Eggs are cracked into this insert, which lies in the feed chute of a food processor's lid. It keeps a yolk of up to 20 ml, and the white runs down into the jug.

Take the top of the chute as zero height and the centre of its round back as the origin. The inside of the mouth has a radius of 20.7 mm at the back and reaches 37.5 mm to the front, where it is narrower. The chute's wall is 2 mm thick. Its inside narrows 3° a side going down, and it is open to the jug 48 mm below. In front of the chute the lid's surface lies at least 8 mm below zero.

The user lifts the insert out with wet fingers and may hang it up. It must not turn round in the chute. Food contact, hand wash at 60 °C; 100,000 a year.

I give the yolk a round-bottomed cup, 37.6 mm across inside and 28 mm deep. That is about 23 ml, so a large yolk stays below the brim. Eight slots, 3 mm wide, start 5 mm from the middle and run up the sides to 8 mm under the top, so the white drains from the floor as well as the sides.

Polypropylene is right for food and for a thin, springy piece. The mould has two plates: ribs in one form the slots and shut on the other, with no slides. The cup's walls lean 8°, which also keeps it clear of the narrowing chute.

The 2 mm brim follows the chute's outline and rests on its edge. A lip, 2.5 mm deep, fits inside the front of the mouth and stops the insert turning. In front, a drooping tab reaches about 15 mm past the chute. The brim behind it has five ridges for wet fingers, and the tab has a 7.5 mm hole to hang it by.

CAD program (FreeCAD, mm):

```python
"""Egg separator.

Heights count from the table under the jug: the top of the chute, zero in the brief, is at FEED_Z.
The origin in plan is the centre of the chute's round back, and the front is toward -Y.
"""

from math import acos, atan2, cos, degrees, hypot, radians, sin, tan
import FreeCAD as App
import Part
from FreeCAD import Vector

DRAFT = 0.6
PLAY = 0.3
FEED_R = 22.7
FEED_Z = 132.5
FEED_SIDE, FEED_CORNER_Y, FEED_FRONT = 10, -34, -39.5
FEED_ROUND = 7
FEED_WALL, FEED_DRAFT = 2, 3
CUP_R, CUP_WALL, BRIM_T, BRIM_OVER = 18.8, 1.5, 2, 0.8
CUP_DEPTH, CUP_LEAN, CUP_ROUND = 28, 8, 13  # holds a yolk with room to spare
CUP_SLOTS, CUP_SLOT_W, CUP_SLOT_R, CUP_SLOT_TOP = 8, 3, 5, 8  # from near the middle to so far under the brim
TAB = [(-14, -34), (0, -66, 7.5), (14, -34)]
TAB_ROUND = 7  # where the tab meets the brim
TAB_SIDE = [(40, 0, 0), (FEED_FRONT - 1.5, 0, 6), (-53, -6, 8), (-75, -9, 0)]  # y, droop, radius
EYE_Y, EYE_D = -45.5, 7.5
GRIP_W, GRIP_TAPER, GRIP_DEPTH, RIDGES, RIDGE_Y, RIDGE_PITCH = 21, 3.5, 0.5, 5, -24.5, 3.2


def lean(height, angle=DRAFT):
    return height * tan(radians(angle))


def outline(*corners):
    """A wire through corners (x, y, z), or (x, y, z, radius) where they are rounded."""
    points = [Vector(*c[:3]) for c in corners]
    bends = []
    for i, point in enumerate(points):
        r = sum(corners[i][3:])
        if not r:
            bends.append([point])
            continue
        back = (points[i - 1] - point).normalize()
        ahead = (points[(i + 1) % len(points)] - point).normalize()
        half = back.getAngle(ahead) / 2
        middle = point + (back + ahead).normalize() * (r / sin(half) - r)
        bends.append([point + back * (r / tan(half)), middle, point + ahead * (r / tan(half))])
    edges = []
    for i, bend in enumerate(bends):
        edges.append(Part.makeLine(bends[i - 1][-1], bend[0]))
        if len(bend) == 3:
            edges.append(Part.Arc(*bend).toShape())
    return Part.Wire(edges)


def prism(root, tip):
    """A drafted prism between its outlines at root and tip."""
    return Part.makeLoft([root, tip], True, True)


def polar(center, r, angle):
    """The point at an angle on a circle."""
    return center + Vector(r * cos(radians(angle)), r * sin(radians(angle)), 0)


def arc(center, r, start, end):
    """An arc, counterclockwise between two angles."""
    return Part.makeCircle(r, center, Vector(0, 0, 1), start, end)


def both_sides(edges):
    """Edges on the right, and the same on the left."""
    return edges + [e.mirror(Vector(0, 0, 0), Vector(1, 0, 0)) for e in edges]


def closed(edges, z):
    """A wire of edges drawn in plan, at height z."""
    return Part.Wire(Part.sortEdges(edges)[0]).translated(Vector(0, 0, z))


def feed_front():
    """The arc across the front of the feed chute's mouth: centre, radius and the angle where its corner begins."""
    side = radians(FEED_SIDE)
    x = (FEED_R + FEED_CORNER_Y * sin(side)) / cos(side)
    rise = FEED_CORNER_Y - FEED_FRONT
    r = (x**2 + rise**2) / (2 * rise)
    y = FEED_FRONT + r
    angle = -FEED_SIDE - degrees(acos((FEED_R - FEED_ROUND + y * sin(side)) / (r - FEED_ROUND)))
    return Vector(0, y, 0), r, angle


def feed_sides(grow):
    """The edges of the feed chute's mouth, all but the front."""
    middle = Vector(0, 0, 0)
    center, r, angle = feed_front()
    corner = polar(center, r - FEED_ROUND, angle)
    side = Part.makeLine(
        polar(middle, FEED_R + grow, -FEED_SIDE),
        polar(corner, FEED_ROUND + grow, -FEED_SIDE),
    )
    back = arc(middle, FEED_R + grow, -FEED_SIDE, 180 + FEED_SIDE)
    return [back] + both_sides([side, arc(corner, FEED_ROUND + grow, angle, -FEED_SIDE)])


def feed_outline(grow, z):
    """The feed chute's mouth: round at the back, narrower in front."""
    center, r, angle = feed_front()
    return closed(feed_sides(grow) + [arc(center, r + grow, -180 - angle, angle)], z)


def brim_outline(z):
    """The brim over the feed chute's mouth, running into the tab in front."""
    center, r, corner_angle = feed_front()
    r += BRIM_OVER
    (_, tip_y, tip_r), (tab_x, tab_y) = TAB[1:]
    tab_angle = -degrees(atan2(tab_x, tab_y - tip_y))  # square to the tab's side
    slope = sin(radians(tab_angle))
    tip = Vector(0, tip_y - tip_r / slope, 0)
    web_angle = tab_angle - degrees(acos(((tip_y - center.y) * slope + TAB_ROUND) / (r + TAB_ROUND)))
    web = polar(center, r + TAB_ROUND, web_angle)
    sides = [
        arc(center, r, web_angle, corner_angle),
        arc(web, TAB_ROUND, web_angle + 180, tab_angle + 180),
        Part.makeLine(polar(web, TAB_ROUND, tab_angle + 180), polar(tip, tip_r, tab_angle)),
    ]
    return closed(feed_sides(BRIM_OVER) + both_sides(sides) + [arc(tip, tip_r, -180 - tab_angle, tab_angle)], z)


def brim_side(low, high):
    """The separator's brim and drooping tab from the side, between two heights over its underside."""
    wire = outline(
        *[(-45, y, FEED_Z + z + low, r) for y, z, r in TAB_SIDE],
        *[(-45, y, FEED_Z + z + high, r) for y, z, r in TAB_SIDE[::-1]],
    )
    return Part.Face(wire).extrude(Vector(90, 0, 0))


def cup_body(wall, top):
    """The cup's hollow, grown by wall, up to the height top."""
    r, low = CUP_R + wall, FEED_Z + BRIM_T - CUP_DEPTH - wall
    profile = outline(
        (0, 0, top),
        (r - lean(FEED_Z + BRIM_T - top, CUP_LEAN), 0, top),
        (r - lean(CUP_DEPTH + wall, CUP_LEAN), 0, low, CUP_ROUND + wall),
        (0, 0, low),
    )
    return Part.Face(profile).revolve(Vector(0, 0, 0), Vector(0, 0, 1), 360)


def grip_outline(inset, z):
    """The grip's hollow in the tab, narrower in front, with all its sides moved in by inset."""
    end = FEED_FRONT + 0.5
    back, front = GRIP_W / 2, GRIP_W / 2 + lean(FEED_FRONT, GRIP_TAPER)
    slope = (front - back) / end
    shift = inset * hypot(1, slope)
    back -= shift + slope * inset
    front -= shift - slope * inset
    return outline((-back, -inset, z), (-front, end + inset, z), (front, end + inset, z), (back, -inset, z))


def slot_outline(inset, z):
    """A slot along X, with its sides moved in by inset."""
    r = CUP_SLOT_W / 2 - inset
    inner = Vector(CUP_SLOT_R + CUP_SLOT_W / 2, 0, 0)
    outer = Vector(CUP_SLOT_R + CUP_R - CUP_SLOT_W / 2, 0, 0)
    edges = [
        arc(outer, r, -90, 90),
        Part.makeLine(polar(outer, r, 90), polar(inner, r, 90)),
        arc(inner, r, 90, 270),
        Part.makeLine(polar(inner, r, 270), polar(outer, r, -90)),
    ]
    return closed(edges, z)


def make_egg_separator():
    top = FEED_Z + BRIM_T

    cup = Part.Face(brim_outline(top)).extrude(Vector(0, 0, -CUP_DEPTH))
    cup = cup.cut(Part.makeCylinder(EYE_D / 2, CUP_DEPTH, Vector(0, EYE_Y, top - CUP_DEPTH)))
    cup = cup.common(brim_side(0, BRIM_T))

    cup = cup.cut(prism(grip_outline(0, top), grip_outline(lean(GRIP_DEPTH), top - GRIP_DEPTH)))
    for y in (RIDGE_Y - k * RIDGE_PITCH for k in range(RIDGES)):
        length = GRIP_W + 2 * lean(y, GRIP_TAPER) + 0.4
        ridge = Part.makeCylinder(0.8, length, Vector(length / 2, y, top - GRIP_DEPTH - 0.2), Vector(-1, 0, 0))
        cup = cup.fuse(ridge)

    # A lip under the brim keeps the tab to the front
    low = FEED_Z - 2.5
    inset = lean(2.5, FEED_DRAFT)
    outside = -FEED_WALL - PLAY
    inside = outside - CUP_WALL
    lip = prism(feed_outline(outside, FEED_Z), feed_outline(outside - inset, low))
    lip = lip.cut(prism(feed_outline(inside, FEED_Z), feed_outline(inside + inset, low)))
    back = -(CUP_R + 8)
    front_part = outline(
        (-FEED_R, back, FEED_Z),
        (-FEED_R, back - inset, low),
        (-FEED_R, back - 2 * FEED_R, low),
        (-FEED_R, back - 2 * FEED_R, FEED_Z),
    )
    lip = lip.common(Part.Face(front_part).extrude(Vector(2 * FEED_R, 0, 0)))
    cup = cup.fuse(lip)

    cup = cup.fuse(cup_body(CUP_WALL, FEED_Z)).removeSplitter().cut(cup_body(0, top))
    height = CUP_DEPTH + CUP_WALL - CUP_SLOT_TOP
    slot = prism(
        slot_outline(0, top - CUP_DEPTH - CUP_WALL),
        slot_outline(lean(height), top - CUP_SLOT_TOP),
    )
    for k in range(CUP_SLOTS):
        cup = cup.cut(slot.rotated(Vector(0, 0, 0), Vector(0, 0, 1), k * 360 / CUP_SLOTS))
    return cup.removeSplitter()


result = make_egg_separator()
Part.show(result)
```
